Hold a round circuit board behind a motor's bearing shield so that its sensor chip sits centrally over a magnet turning on the shaft.

Datum is the shield's rear face. The shield has a recess 40 across, and at its bottom, from 6.5 to 9 mm deep, a machined bore of 35 that is true to the shaft. The bearing begins at 9 mm and must not be touched. M3 threads in the shield lie at radius 25.5, at 30, 150 and 270°.

The board is 60 across and 1.6 thick, with 5.4 mm holes over those threads. Its front face belongs 5 mm behind the datum. The magnet's holder, 14 across, turns at 6,000 rpm through the middle.

It gets about 105 °C here, and the board should not rest on metal. A steel screen will lie on the board's back under the same screws. Quantity: 12,000 a year.

The sensor's position depends on the 35 bore, so the carrier reaches down to it. An open tube with a 2 mm wall goes 8.5 mm into the shield, stops 0.5 short of the bearing and fits the bore with about 0.25 of play. The magnet's holder turns freely inside.

PPS-GF40 insulates, keeps its shape at 105 °C and moulds to size. The part is drawn along the axis, with its parting face on the shield.

A 2 mm plate lies on the shield and spreads into three arms. On each stands a post 5 high, which sets the board's distance. A collar on top, 5.2 across, locates the board's hole. It is 1.2 high against the board's 1.6, so the screw clamps the board and not the collar. The tube's root has radii of 1 and 3, which keep the wall even round the bend.

The part in OpenSCAD (millimetres):

```openscad
// Encoder carrier. Centred in the shield's bore; z = 0 lies on the shield, and +Z points to the board.
// REAR_BEARING_Z and SHIELD count the other way, positive toward the motor's output end.

$fn = 180;
eps = 0.01;

REAR_BEARING = [15, 42, 13];
REAR_BEARING_Z = -17;
SHIELD = [-35, -39];
SHIELD_BORE = 35;
HUB_SCREWS = [for (a = [30, 150, 270]) [25.5, a]];
CARRIER_H = 5;
CARRIER_WALL = 2;
CARRIER_ROOT = CARRIER_WALL / 2;  // radius at the pilot's root, which lies in the shield's recess; the far side has one wall more
POST_HOLE = 5.4;
CARRIER_PLAY = 0.2;

function polar(r, degrees) = [r * cos(degrees), r * sin(degrees)];

function unit(v) = v / norm(v);

// The points of the corner p between its neighbours, rounded to the radius.
function bend(before, p, after, radius, steps = 24) =
    let (
        a = unit(before - p),
        b = unit(after - p),
        half = acos(a * b) / 2,
        reach = radius / tan(half),
        centre = p + unit(a + b) * radius / sin(half),
        from = p + a * reach - centre,
        to = p + b * reach - centre,
        start = atan2(from[1], from[0]),
        sweep = (atan2(to[1], to[0]) - start + 540) % 360 - 180
    )
    [for (i = [0 : steps]) centre + polar(radius, start + sweep * i / steps)];

// The points of the outline with the corners [x, y] or [x, y, radius].
function outline(corners) =
    let (n = len(corners), spots = [for (c = corners) [c[0], c[1]]])
    [for (k = [0 : n - 1])
        each len(corners[k]) > 2
            ? bend(spots[(k + n - 1) % n], spots[k], spots[(k + 1) % n], corners[k][2])
            : [spots[k]]];

// The solid that the corners [r, z] or [r, z, radius] sweep about Z.
module lathed(corners) {
    rotate_extrude() polygon(outline(corners));
}

POSTS = [for (place = HUB_SCREWS) polar(place[0], place[1])];

// A tapered pin of the die, from the z of its root to the z of its tip.
module core_pin(mouth, top, bottom, draft = 1.5) {
    translate([0, 0, bottom - eps])
        cylinder(
            h = top - bottom + 2 * eps,
            r1 = mouth / 2 - (top - bottom + eps) * tan(draft),
            r2 = mouth / 2 + eps * tan(draft)
        );
}

SHIELD_FLOOR = REAR_BEARING_Z - REAR_BEARING[2];
CARRIER_PILOT = SHIELD[1] - SHIELD_FLOOR + 0.5;

pilot = (SHIELD_BORE - CARRIER_PLAY) / 2;
collar = (POST_HOLE - CARRIER_PLAY) / 2;

// A disc of the flange, drafted toward the board.
module drafted_disc(r) {
    cylinder(h = CARRIER_WALL, r1 = r, r2 = r - CARRIER_WALL * tan(1.5));
}

module flange() {
    difference() {
        union() {
            drafted_disc(pilot + 4.8);
            for (post = POSTS)
                hull()
                    for (k = [0.6, 1])
                        translate(k * post) drafted_disc(8.6 / 2);
        }
        translate([0, 0, -1])
            cylinder(h = CARRIER_WALL + 2, r = pilot + 1.5);
    }
}

// The pilot's wall, with its rounded root and mouth, out into the flange.
module pilot_ring() {
    lathed([
        [pilot - CARRIER_WALL, CARRIER_PILOT],
        [pilot - 0.5, CARRIER_PILOT],
        [pilot - 0.03, CARRIER_PILOT + 0.5],
        [pilot + 0.05, 0, CARRIER_ROOT],
        [pilot + CARRIER_WALL, 0],
        [pilot + CARRIER_WALL, CARRIER_WALL],
        [pilot - CARRIER_WALL + 0.2, CARRIER_WALL, CARRIER_ROOT + CARRIER_WALL]
    ]);
}

module carrier() {
    difference() {
        union() {
            flange();
            pilot_ring();
            for (post = POSTS)
                translate(post)
                    lathed([
                        [0, 1],
                        [3.9, 1],
                        [3.8, CARRIER_H],
                        [collar, CARRIER_H],
                        [collar - 0.02, CARRIER_H + 0.9],
                        [collar - 0.3, CARRIER_H + 1.2],
                        [0, CARRIER_H + 1.2]
                    ]);
        }
        for (post = POSTS)
            translate(post) core_pin(3.4, CARRIER_H + 1.2, 0, 0.8);
    }
}

carrier();
```
